A welding positioner of about 450 kg, carrying 250 kg, is anchored to a workshop floor. This part ties one corner of its base to one anchor.

- The base ends in an upright side plate, 15 mm thick, that stands on the floor. Datum: the plate's outer face at floor level.
- Anchor: M16 or M20, upright, 81 mm out from that face.
- Load: when the table runs into its end stop, the base lifts at this corner with up to 4 kN against the anchor.
- The anchor's washer, up to 37 mm across, must lie fully on the part.
- Passing feet and trolleys knock against it, so it needs no sharp corners.
- Painted together with the base.
- 1,200 a year.

The anchor holds down a short cantilever, so thickness comes first. I cut the foot from 15 mm S235, which welds readily to the side plate. It is 80 mm wide and flares to 100 mm at the weld.

At the start of the 80 mm width, 4,000 N × 71 mm over 80 × 15²/6 = 3,000 mm³ gives 95 MPa. At the weld the flare keeps it to 4,000 × 81 / 3,750 = 86 MPa, where a straight 80 mm foot would see 108.

A 22 mm hole passes either anchor. The plate runs 20 mm past the hole's centre, enough for the 37 mm washer. The outer corners have a 10 mm radius. The outline and the hole come from one laser cut, and the piece is small enough to tumble, which takes the edges off without handwork.

The part in CadQuery (millimetres):

```python
"""Foot."""

import cadquery as cq

FOOT_W = 80
FOOT_L = 101
FOOT_T = 15
FOOT_R = 10
ANCHOR_D, ANCHOR_AT = 22, 81  # for M16 or M20 anchors

half = [(FOOT_W / 2 + FOOT_R, 0), (FOOT_W / 2 + FOOT_R, 1), (FOOT_W / 2, 1), (FOOT_W / 2, FOOT_L)]

part = (
    cq.Workplane("XY")
    .polyline(half + [(-x, y) for x, y in half[::-1]])
    .close()
    .extrude(FOOT_T)
)

# Rounded far corners
part = part.edges("|Z and >Y").fillet(FOOT_R)

# Flares at the wide end
part = part.edges(
    cq.selectors.BoxSelector(
        (-FOOT_W / 2 - 1, 0.5, 0.5),
        (FOOT_W / 2 + 1, 1.5, FOOT_T - 0.5),
    )
).fillet(FOOT_R - 1)

# Anchor hole
part = (
    part.faces(">Z")
    .workplane(origin=(0, ANCHOR_AT, FOOT_T))
    .hole(ANCHOR_D)
)

result = part
```
